- Clamps a drone's wheel axle up against a saddle.
- Datum, mm: the axle's axis at the block's mid-plane; y rearward, z up.
- Axle: 8 mm across, in a glass-fibre tube that must not be notched. It does not turn, but bows in hard landings.
- Saddle: flat face at z 0.4, with threads for M2 x 12 screws at y ±7. The threads start at the face and are 4 deep.
- Load: 30 N sideways at a wheel's edge, 138 from the axis, levers the axle down on one block. The two blocks are 70 apart.
- Along the axle: a collar's face stands 3.8 outboard, a tray's edge 5.5 inboard.
- Behind: a duct wall of radius 40.7 about a point 21.5 outboard and 47 behind.
- Wet and grit.
- Two a machine, 50 a year.

The side knock presses the axle down with 30 x 138 / 70 = 59 N. Between screws 14 mm apart that is about 207 N mm, and 4.5 mm of nylon under the axle, 7 mm wide, sees about 9 MPa. The screws' own pull counts for more. Tightened to 0.1 N m, the two press on the axle with about 500 N, and the block would see 74 MPa, where PA12 breaks at about 48. At 0.03 N m they press with about 150 N, still more than the knock, and both together make 31 MPa. So tighten them to 0.03 N m and no further; PA12 is then strong enough, and softer than the glass-fibre tube. So light a pull does not keep the screws from shaking loose, so set them with a threadlocker that is safe on plastics.

The block stops 0.4 mm below the axis, so 0.8 mm stays open to the saddle and the screws clamp the axle, not the two faces. The bore touches on a land 2.5 mm wide and flares to 8.8 mm at both faces, so the bowing axle rocks instead of biting on an edge.

At 7 mm wide it clears the collar by 0.3 mm. The ends are round, because a square rear corner would touch the duct wall. With the block 8.5 mm deep, the 12 mm screws have 3.1 mm in their threads. It is printed flat.

CAD program (OpenSCAD, mm):

```openscad
// Axle block. Two screws draw it against the axle's sleeve, across a gap to the saddle.

$fn = 96;

M2_PRINTED = 2.4;
AXLE_SLEEVE_D = 8;
BLOCK_SPAN = 14;
BLOCK_W = 7;
BLOCK_GAP = 0.4;
BLOCK_DEPTH = 8.5;
SADDLE_LAND = 2.5;
SADDLE_MOUTH = 8.8;

eps = 0.01;

// A short land between two flares, on which the axle rocks as it bows.
module saddle_bore() {
    rotate([0, 90, 0])
        rotate_extrude()
            polygon([
                [0, -BLOCK_W / 2 - eps],
                [SADDLE_MOUTH / 2, -BLOCK_W / 2 - eps],
                [SADDLE_MOUTH / 2, -BLOCK_W / 2],
                [AXLE_SLEEVE_D / 2, -SADDLE_LAND / 2],
                [AXLE_SLEEVE_D / 2, SADDLE_LAND / 2],
                [SADDLE_MOUTH / 2, BLOCK_W / 2],
                [SADDLE_MOUTH / 2, BLOCK_W / 2 + eps],
                [0, BLOCK_W / 2 + eps]
            ]);
}

module bearer() {
    difference() {
        translate([0, 0, -BLOCK_DEPTH])
            linear_extrude(BLOCK_DEPTH - BLOCK_GAP)
                difference() {
                    hull()
                        for (y = [-1, 1] * BLOCK_SPAN / 2)
                            translate([0, y]) circle(d = BLOCK_W);
                    for (y = [-1, 1] * BLOCK_SPAN / 2)
                        translate([0, y]) circle(d = M2_PRINTED);
                }
        saddle_bore();
    }
}

bearer();
```
